An air cleaner has to stand above the engine of a tracked mower, and we need the bracket between them. Take the midpoint between two M6 threads in the flat top of the engine's polypropylene shroud as the datum; they are 50 mm apart across the machine. The underside of the cleaner's foot lies 77 mm higher, and its two M6 bolt holes, also 50 mm apart, are 49 mm further back. The cleaner, with its rain cap, weighs about 2 kg. Its centre is 169 mm above the datum, 48 mm ahead of it and 50 mm to the right. The engine and rough ground shake it with up to 5 g. Fitters need to reach nuts under the foot. 100 a year.

Because the two bolt pairs are offset, a Z shape suits: one flange forward on the engine, an upright wall, and one flange back under the cleaner. The rear flange is open below, so the nuts can be reached, and the lower screws go in before the cleaner is set on.

The wall is 80 mm wide and 3 mm thick, with a section modulus of 120 mm³. Shaken fore and aft, 2 kg at 5 g pushes with 98 N, 169 mm up. That makes 16.6 N·m at the foot, and the cleaner's weight, about 70 mm ahead of the wall, adds 1.4 N·m. Together they put 150 MPa in the S235, and the offset to the right adds about 20 MPa of twist; it bears both in jolts. The running engine's steady vibration should still be checked on the first machine.

The lower screws are the weak spot. A jolt forward tips the bracket over its front edge, 16 mm ahead of them, with 17.2 N·m, and pulls each screw with about 540 N. Plain threads in warm polypropylene creep and work loose under that. Unless the shroud already has metal threads there, its designer is asked for two flanged M6 brass inserts, set in it from below before the bracket is fitted. Each has a 14 mm flange and a 9 mm body, which is as long as the plastic is thick there and so ends flush with the top. The flange spreads the 540 N over 90 mm² of plastic, at 6 MPa. The bracket's 6.6 mm holes are smaller than the bodies, so the screws clamp steel on brass, with no plastic between them to creep.

It is laser-cut with four 6.6 mm holes, bent twice with 3 mm inside radius, and powder-coated.

The model, in build123d:

```python
"""Cleaner bracket. The origin is on the wall's front face, level with the brief's datum and 20 mm behind it; +y is back and +z is up."""

import math
from functools import cache
from build123d import *

FLOOR_Z = 360
SHELF_T = 3
CLEANER = (5, 190, 897)
SHROUD_TOP = 368
MID_MIN = (Align.CENTER, Align.CENTER, Align.MIN)
UP = (0, 0, 1)
DOWN = (0, 0, -1)


def contour(points, r=0):
    """A face through the corners (x, y), rounded with r or with a corner's own third number."""
    corners = []
    for before, p, after in zip([points[-1], *points], points, [*points[1:], points[0]]):
        at, radius = Vector(*p[:2]), p[2] if len(p) > 2 else r
        u, v = (Vector(*before[:2]) - at).normalized(), (Vector(*after[:2]) - at).normalized()
        half = math.radians(u.get_angle(v)) / 2
        corners.append([at + u * radius / math.tan(half), at + (u + v).normalized() * (radius / math.sin(half) - radius), at + v * radius / math.tan(half)] if radius else [at])
    edges = []
    for corner, following in zip(corners, [*corners[1:], corners[0]]):
        if len(corner) == 3:
            edges.append(Edge.make_three_point_arc(*corner))
        if (following[0] - corner[-1]).length > 1e-5:
            edges.append(Edge.make_line(corner[-1], following[0]))
    face = Face(Wire(edges))
    return face if face.normal_at().Z > 0 else -face


def folded(points, t, r):
    """The section of a folded sheet that lies to the left of the points; r is the inside radius."""
    ways = [(Vector(*b) - Vector(*a)).normalized() for a, b in zip(points, points[1:])]
    near, far = [], []
    for p, u, v in zip(points, [ways[0], *ways], [*ways, ways[-1]]):
        turn, across = u.cross(v).Z, Vector(-u.Y - v.Y, u.X + v.X) * t / (1 + u.dot(v))
        near.append((*p, 0 if abs(turn) < 1e-9 else r + t * (turn > 0)))
        far.append((p[0] + across.X, p[1] + across.Y, 0 if abs(turn) < 1e-9 else r + t * (turn < 0)))
    return contour(near + far[::-1])


def folds(points, t, r):
    add(folded(points, t, r))


def axis(at, way=UP, x_dir=None):
    return Location(Plane(at, x_dir=x_dir, z_dir=way))


def peg(d, at, way, length, mode=Mode.ADD):
    with Locations(axis(at, way)):
        Cylinder(d / 2, length, align=MID_MIN, mode=mode)


def bore(d, at, way, depth):
    peg(d, at, way, depth, Mode.SUBTRACT)


CLEANER_FOOT = 92
BRACKET_HOLES = (-20, 29)


@cache
def make_cleaner_bracket():
    high = CLEANER[2] - CLEANER_FOOT - FLOOR_Z - SHROUD_TOP
    with BuildPart() as p:
        with BuildSketch(Plane.YZ):
            folds([(-36, 0), (3, 0), (3, high - 3), (44, high - 3)], SHELF_T, 3)
        extrude(amount=40, both=True)
        for x in (25, -25):
            bore(6.6, (x, BRACKET_HOLES[0], 0), UP, 3)
            bore(6.6, (x, BRACKET_HOLES[1], high), DOWN, 3)
    return p.part


result = make_cleaner_bracket()
```
